Screwed into the side of a spark gap's steel casing, this part insulates a trigger contact and presses it down. The casing's outer face is the datum: its wall is 3.5 mm thick with an M5 tapped hole, 4.1 mm clear, and the casing is at neutral. The contact has a 1.5 mm shank and a head 3 mm across, whose upper side lies 4.8 mm below the datum; the shank runs up to a circuit board whose underside is 3.7 mm above it. About 1.2 kV stands between contact and casing for microseconds, and the gas inside may reach an estimated 25 MPa. The joint is set in sealant. 30,000 are made a year.

Heat, pressure and voltage meet here, so I mould the bush in PPS-GF40. The mould halves part along the thread, and a slide forms the 1.6 mm bore.

A 3.6 mm nose, 1.5 mm long, passes the tapped hole and presses on the contact's head. Above it, 3.8 mm of M5 thread engages the wall over 3.3 mm. Gas on the full 5 mm circle pushes with 25 x 19.6 = 490 N. With half the thread's length as shear area, about 21 mm², that is 23 MPa, to be confirmed by a pressure test.

A hexagon, 5.5 mm across flats and 2.5 mm high, takes the spanner. It also lengthens the surface path from contact to casing to about 5 mm on the outside; inside, the nose gives only about 1.6 mm, so the sealant matters there. The whole bush is 7.8 mm long and ends 0.7 mm below the board.

CAD program (CadQuery, mm):

```python
"""Trigger bush. z = 0 is the nose's end on the contact's head, 4.8 mm below the casing's outer face; +z points out to the board."""

import math

import cadquery as cq

M5 = 5
CONTACT_D = 1.5
BUSH_NOSE, BUSH_THREAD, BUSH_AF, BUSH_L = 3.6, (1.5, 5.3), 5.5, 7.8

low, high = BUSH_THREAD
corner = BUSH_AF / math.sqrt(3)
head = (
    cq.Workplane("XY", origin=(0, 0, high))
    .polyline(
        [
            (corner, 0),
            (corner / 2, BUSH_AF / 2),
            (-corner / 2, BUSH_AF / 2),
            (-corner, 0),
            (-corner / 2, -BUSH_AF / 2),
            (corner / 2, -BUSH_AF / 2),
        ]
    )
    .close()
    .extrude(BUSH_L - high)
)

result = (
    cq.Workplane("XY")
    .circle(BUSH_NOSE / 2)
    .extrude(low)
    .union(cq.Workplane("XY", origin=(0, 0, low)).circle(M5 / 2).extrude(high - low))
    .union(head)
    .faces(">Z")
    .workplane(origin=(0, 0, 0))
    .hole(CONTACT_D + 0.1)
)
```
